- Upright end piece of a framed drawer front, set inside its opening in a TV cabinet.
- Datum: x = 0 at mid-height; y = 0 at the edge toward the front's panel; z = 0 at the back, which lies flat on the drawer box.
- The opening's side is at y 46, its upper and lower edges at x ±77.5. The front must not rub in damp weather.
- Two level rails, 44 wide and 19 thick, meet y = 0, one at each end.
- Between them is a solid panel with an edge 5.7 thick, centred at z 9.5 and reaching 11.3 past y = 0.
- The box carries the drawer's load; this piece takes only knocks.
- Four in each cabinet: 480 a year.

With 480 a year, this should be the simplest piece in the drawer: a length of 19 mm oak with one groove. It is 151 long and 44 wide, which leaves a 2 mm gap to the opening on three sides. Across its 44 mm of width, oak moves about 0.7 mm in a year, so the gap does not close.

The groove, 6.2 wide and 12 deep, lies in the middle of the thickness and runs from end to end. It holds the panel's edge and also takes the rails' stub tenons, so no mortises are needed. 32 mm of solid wood remains behind it.

The stile runs the full height and the rails stop against it, which keeps the rails' end grain out of sight. It is planed, crosscut and grooved with a disc cutter.

CAD program (CadQuery, mm):

```python
"""Drawer front stile."""

import cadquery as cq

BOARD = 19
FIT = 0.2  # glue play
TENON_T = 6
GROOVE_W, GROOVE_D = TENON_T + FIT, 12  # for panels and stub tenons
BOTTOM_Z = 94
DECK_Z = 249
STILE_H = DECK_Z - BOTTOM_Z
DRAWER_GAP, DRAWER_FRAME = 2, 44

stile = cq.Workplane("XY").box(
    STILE_H - 2 * DRAWER_GAP, DRAWER_FRAME, BOARD, centered=(True, False, False)
)
groove = (
    cq.Workplane("XY", origin=(0, 0, BOARD / 2))
    .box(STILE_H, GROOVE_D, GROOVE_W, centered=(True, False, True))
)

result = stile.cut(groove)
```
